An undriven front wheel of a 160 kg vehicle turns on a fixed axle. This part joins the wheel to its bearings. Positions run along the axle from the wheel's middle plane, outboard positive.

- Two sealed ball bearings, 20 × 42 × 12 mm, occupy −41 to −29 mm and 1 to 13 mm. A sleeve 26 mm across between their inner rings sets that distance.
- The wheel's disc is 4 mm thick and its inner face is at −2 mm. It has a 50.3 mm centre hole and four holes for M10 bolts on an 80 mm circle, fitted from outside.
- Radial load in a knock is 1,200 N at the middle plane.
- Wheels are changed often, with ordinary spanners.
- Paths are dry but dusty.

Build rate: 600 a year.

Bearing seats, wheel face and pilot must run true to one axis, so the part is turned from C45 bar and zinc plated, with the bearing seats masked.

The barrel is 50 mm outside, which leaves 4 mm of wall round the 42 mm seats. Between them the bore steps down to 36 mm over 30 mm, and these two shoulders locate the outer rings. The same 50 mm diameter runs on outboard as the wheel's pilot, with 0.15 mm of clearance all round.

The flange is 100 mm across and 10 mm thick. Its outer face at −2 mm takes the disc, and four M10 threads go right through it, so a wheel comes off with four bolts and no loose nuts.

The wheel's middle plane lies between the bearings. The outer one carries 1,200 × 35 / 42 = 1,000 N and the inner one the rest.

The part in build123d (millimetres):

```python
"""Front hub."""

import math
from collections import namedtuple
from build123d import *

UP, DOWN, FORE, AFT, LEFT, RIGHT = (Vector(v) for v in ((0, 0, 1), (0, 0, -1), (-1, 0, 0), (1, 0, 0), (0, -1, 0), (0, 1, 0)))
STANDING = (Align.CENTER, Align.CENTER, Align.MIN)
PITCH = {3: 0.5, 4: 0.7, 5: 0.8, 6: 1, 8: 1.25, 10: 1.5, 12: 1.75}
LEAD_IN, TIGHT = 0.5, 0.02  # a bearing's seat is that much under size, N7; hardened pins and bushes are drawn that much over
Bore = namedtuple("Bore", "at way d depth kind", defaults=["drill"])  # kind: drill, ream, seat (flat floor), sink, or tapped: tap (through), blind, mouth (of a longer hole)
RIM_T = 2
WHEEL_STUDS = [(40 * math.cos(a), 40 * math.sin(a)) for a in map(math.radians, range(0, 360, 90))]  # four M10 on PCD 80
HUB_IN, HUB_OUT, HUB_FACE = -41, 13, -RIM_T
FRONT_HUB = [(50, HUB_IN, -12), (100, -12, HUB_FACE), (50, HUB_FACE, HUB_OUT)], [(42 - TIGHT, HUB_IN, HUB_IN + 12), (36, HUB_IN + 12, HUB_OUT - 12), (42 - TIGHT, HUB_OUT - 12, HUB_OUT)]
STUD_HOLES = [Bore((x, y, HUB_FACE), DOWN, 10, 10, "tap") for x, y in WHEEL_STUDS]


def outline(corners, plane=Plane.XY):
    """A polygon; a corner's third number is its radius."""
    turning = sum(a[0] * b[1] - b[0] * a[1] for a, b in zip(corners, [*corners[1:], corners[0]]))
    with BuildSketch(plane) as sketch:
        Polygon(*[c[:2] for c in (corners if turning > 0 else corners[::-1])], align=None)
        for corner in corners:
            if len(corner) > 2:
                fillet(sketch.vertices().sort_by_distance((*corner[:2], 0))[0], corner[2])
    return sketch.sketch


def contour(steps, inward, toothed=None):
    """(radius, z) along a turned surface, with a lead-in chamfer on each outer corner; inward is -1 for a bore."""
    points = []
    for k, (d, start, end) in enumerate(steps):
        for z, beside, way in ((start, k - 1, 1), (end, k + 1, -1)):
            drop = (d - steps[beside][0]) / 2 * inward if 0 <= beside < len(steps) else d
            groove = 0 < beside < len(steps) - 1 and all((steps[n][0] - steps[beside][0]) * inward > 0 for n in (beside - 1, beside + 1)) and (steps[beside][2] - steps[beside][1] < 5 or d < steps[2 * beside - k][0])
            sharp = d < 8 or drop < 2 * LEAD_IN or end - start < 3 * LEAD_IN or groove or (toothed and start == toothed.start)
            points += [(d / 2, z)] if sharp else [(d / 2 - inward * LEAD_IN, z), (d / 2, z + way * LEAD_IN)][::way]
    return points


def rim_radius(gear):
    return gear.module * (gear.teeth / 2 + gear.shift - 1.25) - 0.1


def turned(outside, bore, toothed=None):
    """The half section of a turned piece, in the XZ plane; a gear's ends under its teeth."""
    inner = contour(bore, -1) if bore else [(0, outside[0][1]), (0, outside[-1][2])]
    outer = contour(outside, 1, toothed)
    if toothed:
        outer = [(rim_radius(toothed) if math.isclose(r, toothed.module * (toothed.teeth / 2 + toothed.shift + 1)) else r, z) for r, z in outer]
    return outline(outer + inner[::-1], Plane.XZ)


def drill(holes):
    """Cuts the holes into the part being built. A blind thread has its core hole three pitches deeper."""
    for hole in holes:
        with Locations(Plane(hole.at, z_dir=hole.way)):
            Cylinder(hole.d / 2, hole.depth, align=STANDING, mode=Mode.SUBTRACT)
            if hole.kind == "blind":
                Cylinder((hole.d - PITCH[hole.d]) / 2, hole.depth + 3 * PITCH[hole.d], align=STANDING, mode=Mode.SUBTRACT)
            if hole.kind == "sink":
                Cone(hole.d, 0, hole.d, align=STANDING, mode=Mode.SUBTRACT)


shape = FRONT_HUB
holes = STUD_HOLES

with BuildPart() as piece:
    revolve(turned(*shape), Axis.Z)
    drill(holes)

result = piece.part
```
